Needed: a small tray that holds a drone's GPS module and can be tilted by hand. All sizes are in mm from the pivot, with the tray level and opening upward.

- Module: 20 wide, 22 long, 6 high, 10 g. It goes in and out without tools.
- Its plug leaves at the upper end and needs an opening of 10 x 5.
- The hinge is a fixed nylon tongue, 5 wide, with a round end of radius 3 and an M2 hole. A screw and lock nut squeeze the tray onto it, and friction must hold the setting against 0.007 N·m in flight.
- Fixed stops meet the tray's underside 3.4 above the pivot's axis.
- The ground is 25.9 from the pivot, and the tray may hang nearly upright, upper end on top.
- It takes finger pushes of 30 N, outdoors.
- 300 a year over five years. Soft plastics can be moulded, not printed.

The module is held by the walls alone, so they must stretch: the tray is moulded in TPU. Its room is 19.6 x 21.6, tighter than the module by 0.2 a side, and 7.5 deep, so the rim stands 1.5 above the module. The floor is 1.5 thick, and a thumb on it pushes the module out.

Outside, the tray measures 23.4 x 26 x 9. Its farthest corner is 24.8 from the pivot, so it clears the ground at any tilt. The upper wall has the 10 x 5 window for the plug.

Two lugs, 2.2 thick, straddle the tongue with 0.1 a side. They are soft enough for the screw to draw them in, and their friction is expected to hold about 0.05 N·m, which is to be tested. The flat underside meets the stops. In the mould, one slide forms the window and a pin the pivot hole.

CAD program (FreeCAD, mm):

```python
"""GPS tray. Drawn level about its pivot, opening upward, with the upper wall toward +Y."""

import FreeCAD as App
import Part
from FreeCAD import Vector

sides = (1, -1)  # right, left
m2_clear = 2.2
lead_in = 0.4
stretch = 0.2  # the tray's room is this much tighter than the module, a side
tongue_w, lug_t, lug_r = 5, 2.2, 3
pivot_play = 0.1  # each side, until the screw draws the lugs in
tray_w, tray_l, tray_h = 23.4, 26, 9
module_w, module_l, module_depth = 20, 22, 7.5  # GPS module 20 x 22 x 6: the soft walls grip it, and a thumb on the floor pushes it out
tray_back, tray_top = lug_r + 0.4, 4.5  # from the pivot to the tray's back and to its upper wall
tray_window_w, tray_window_h, tray_window_lip = 10, 5, 1.7

middle, rim = tray_top - tray_l / 2, tray_back + tray_h
tray = Part.makeBox(tray_w, tray_l, tray_h, Vector(-tray_w / 2, middle - tray_l / 2, tray_back))
room_w, room_l = module_w - 2 * stretch, module_l - 2 * stretch
tray = tray.cut(Part.makeBox(room_w, room_l, 2 * module_depth, Vector(-room_w / 2, middle - room_l / 2, rim - module_depth)))
room_edges = [
    e for e in tray.Edges
    if e.CenterOfMass.z > rim - 0.01
    and abs(e.CenterOfMass.x) < module_w / 2
    and abs(e.CenterOfMass.y - middle) < module_l / 2
]
tray = tray.makeChamfer(lead_in, room_edges)

# for the module's plug
tray = tray.cut(Part.makeBox(
    tray_window_w, tray_l / 2, tray_window_h,
    Vector(-tray_window_w / 2, tray_top - tray_l / 4, rim - tray_window_lip - tray_window_h),
))

lugs = []
for side in sides:
    x = side * (tongue_w / 2 + pivot_play)
    arc = Part.Arc(Vector(x, -lug_r, 0), Vector(x, 0, -lug_r), Vector(x, lug_r, 0)).toShape()
    flanks = Part.makePolygon([
        Vector(x, lug_r, 0),
        Vector(x, tray_top, tray_back),
        Vector(x, -tray_top, tray_back),
        Vector(x, -lug_r, 0),
    ])
    lug = Part.Face(Part.Wire([arc] + flanks.Edges)).extrude(Vector(side * lug_t, 0, 0))
    lugs.append(lug.cut(Part.makeCylinder(m2_clear / 2, lug_t, Vector(x, 0, 0), Vector(side, 0, 0))))

result = tray.multiFuse(lugs).removeSplitter()
Part.show(result)
```
